- Closes the underside of the channel that leads slurry from an auger hood back to a pump.
- Datum: the rear face of the hood's wall, measured 24 mm above the ground, on the centre plane.
- The wall leans back by 16°. At its rear face, its opening begins 26.6 mm above the ground.
- Two side plates of stainless steel 304 stand with inner faces 60 mm either side of the centre plane; their lower edges are 14 mm above the ground.
- The pump's base plate forms the roof. Its underside slopes down to the rear at 30°, and is 24.5 mm above the ground at 211 mm behind the datum.
- If the opening clogs, the pump can draw the channel 0.3 MPa below the water outside.
- Grit and stones slide over it.
- 60 a year.

A clogged mouth sets the thickness. The plate spans 120 mm between the sides, held along both edges, so the stress there is p b² / 2t². At 4 mm that is 0.3 x 120² / (2 x 4²) = 135 MPa. At 3 mm it would be 240, above the 205 at which grade 304 yields. Grit may wear away 0.7 mm: at 3.3 mm the stress is 198 MPa. The plate is gauged at each service, and renewed if it would wear below that thickness before the next.

The outline is a plain rectangle, 211 x 120 mm. It fills the width between the side plates and runs back until the sloping roof comes down to it, so the channel needs no rear wall. The 0.5 mm that is left between them is closed by a weld from below.

Its edges are cut square by the laser. Against the leaning hood wall the top edge touches, and a gap of about 1 mm opens underneath, which the weld from below fills. A bevel would cost a further step for nothing. Grade 304 matches the plates around it and stands the sewage.

The model, in CadQuery:

```python
"""Throat floor. x runs forward and z up; the origin is the middle of the plate's underside.
The brief's datum is the middle of the top front edge, at x = 105.7, z = 4.
The constants count x from a zero on the crawler, 390.35 behind that datum, and z from the ground."""

import math
import cadquery as cq

HOOD_T = 4
FLANGE_X = 545
FLANGE_T = 8
ROOF, ROOF_SLOPE = (418, 254), math.radians(21)
ROOF_RUN = FLANGE_X - FLANGE_T - HOOD_T / 2 * math.sin(ROOF_SLOPE) - ROOF[0]  # level length of the hood's own roof; of HOOD_LINE the floor uses only the first two points
HOOD_LINE = [(398, 4), (381, 65), (381, 161), (ROOF[0], 208), ROOF, (ROOF[0] + ROOF_RUN, ROOF[1] + ROOF_RUN * math.tan(ROOF_SLOPE))]
THROAT_W = 60
THROAT_Z = 20
THROAT_REAR = 179


def polar(r, angle, at=(0, 0)):
    return (at[0] + r * math.cos(math.radians(angle)), at[1] + r * math.sin(math.radians(angle)))


def heading(a, b):
    return math.degrees(math.atan2(b[1] - a[1], b[0] - a[0]))


def on_hood(k, along):
    return polar(along, heading(*HOOD_LINE[k:k + 2]), HOOD_LINE[k])


SKIRT_SLOPE = math.radians(heading(*HOOD_LINE[:2]))


def on_skirt(z):
    """The middle of the hood's lowest panel at a height."""
    return on_hood(0, (z - HOOD_LINE[0][1]) / math.sin(SKIRT_SLOPE))


THROAT_FRONT = on_skirt(THROAT_Z + HOOD_T)[0] - HOOD_T / 2 / math.sin(SKIRT_SLOPE)

floor = cq.Workplane("XY").box(THROAT_FRONT - THROAT_REAR, 2 * THROAT_W, HOOD_T, centered=(True, True, False))

result = floor
```
